- Long side wall of a welded floor base under a palletizing robot. Pallets are pushed against it, and a fork truck lifts the base through it.
- Datum: floor at z = 0; x along the wall from the robot's axis.
- It runs from the crossbar at x = -500 to the base's end at x = 750. The deck lies on it at z = 108.
- Forks, 150 x 50 mm, enter square to it. Cross walls behind leave them x = -290 to -85 and 100 to 305.
- An M18 x 1 pallet sensor is screwed in from behind at x = -462, z = 35.
- Pallet guides take M8 screws at x = -430 and -335, z = 35 and 88.
- Load: half of 400 kg on the two forks, doubled by jolts.
- 200 a year.

The fork openings decide this wall, because they cut away most of its height. I make them as wide as the gaps between the cross walls, 205 mm, and 75 mm high, which leaves 25 mm over a 50 mm fork. They are open at the floor, so a lowered fork has no sill to climb.

A strip 33 mm high remains above each opening. One fork carries 980 N there. In the middle of the span that gives 980 x 205 / 4 = 50.2 N m, on 8 x 33² / 6 = 1,450 mm³: 35 MPa, or 69 with jolts. S235 of 8 mm takes that without help from the deck. The upper corners have a 4 mm radius.

The plate is laser-cut flat. Its thickness also gives the M8 and M18 x 1 holes enough thread, so no nuts are needed behind. They are drilled and tapped in a jig.

CAD program (CadQuery, mm):

```python
"""Skirt. Drawn lying flat: X is the brief's x, Y is its z, the height over the floor, and the thickness runs along Z."""

import cadquery as cq

BASE_H, DECK_T, WALL_T = 120, 12, 8
WALL_H = BASE_H - DECK_T
BAR_X1 = -500
SPINE_X1 = 750
FORK_X, FORK_W, FORK_H = (-290, 100), 205, 75
SENSOR_X = -462
SENSOR_Z = 35
GUIDE_Z = (35, 88)
GUIDE_HOLES = [(x, z) for x in (-430, -335) for z in GUIDE_Z]  # M8, for a pallet guide


def make_skirt():
    pockets = (
        cq.Workplane("XY")
        .pushPoints([(x + FORK_W / 2, 0) for x in FORK_X])
        .rect(FORK_W, 2 * FORK_H)
        .extrude(WALL_T)
        .edges("|Z")
        .fillet(4)
    )
    return (
        cq.Workplane("XY")
        .box(SPINE_X1 - BAR_X1, WALL_H, WALL_T, centered=False)
        .translate((BAR_X1, 0, 0))
        .cut(pockets)
        .pushPoints([(SENSOR_X, SENSOR_Z)])
        .circle(18 / 2)
        .cutThruAll()
        .pushPoints(GUIDE_HOLES)
        .circle(8 / 2)
        .cutThruAll()
    )


result = make_skirt()
```
